- Levelling foot under each corner of a grooming table; 12,000 a year.
- Stands on tile, vinyl or concrete that may be wet, hairy or uneven, and must neither slip nor mark.
- Datum: the floor. The frame's underside is 65 mm above it.
- Joined for good to a bought M10 elevator bolt: flat head 35 mm across and 3 mm thick, then a 10.5 mm square neck 4 mm long, then the thread, pointing up.
- Turning the foot by hand must turn the bolt.
- A thin M10 nut, 16 mm across flats, seats on top of the foot.
- Worst load: a 1,000 N dog (about 102 kg) over one corner plus a quarter of the 55 kg table, about 1.14 kN straight down.

Grip on a wet floor and no marks call for rubber, and a lasting joint to the bolt calls for moulding over it. I use natural rubber, injected through the sole around the bolt's head. Black rubber can stain vinyl, so that is to be tested.

The head lies 7 mm above the floor and spreads 1.14 kN over 962 mm², about 1.2 MPa. A bare 10 mm stem would press at 14.5 MPa and punch through. The sole is 55 mm across, which brings the floor pressure down to about 0.48 MPa.

Rubber closes over the head for another 10 mm, so the foot stays on when the table is lifted. It also grips the square neck, so turning the foot turns the bolt.

The top is a flat 24 mm across, enough for the nut's corners. From there the side slopes out to a rounded shoulder, which sheds water and hair. The total height is 20 mm, leaving 45 mm under the frame for nuts and adjustment.

The model, in FreeCAD:

```python
"""Foot."""

import FreeCAD as App
import Part
from FreeCAD import Vector

FOOT_D = 55
FOOT_H = 20
FOOT_STUD, FOOT_SEAT, FOOT_DISC = 70, 10, 35  # the stud's flat head spreads the load over the sole


def make_foot_stud():
    """An elevator bolt: a flat head, and a square neck that keys it in the foot."""
    head = Part.makeCylinder(FOOT_DISC / 2, 3)
    neck = Part.makeBox(10.5, 10.5, 4, Vector(-5.25, -5.25, -4))
    shank = Part.makeCylinder(5, FOOT_STUD, Vector(0, 0, -FOOT_STUD))
    return head.multiFuse([neck, shank]).removeSplitter()


base = Part.makeCylinder(FOOT_D / 2, 9)
top = Part.makeCone(FOOT_D / 2, 12, FOOT_H - 9, Vector(0, 0, 9))
foot = base.fuse(top).removeSplitter()
rim = [e for e in foot.Edges if abs(e.CenterOfMass.z - 9) < 1e-4]
foot = foot.makeFillet(6, rim)

stud = make_foot_stud().rotated(Vector(0, 0, 0), Vector(1, 0, 0), 180).translated(Vector(0, 0, FOOT_SEAT))

result = foot.cut(stud)
Part.show(result)
```
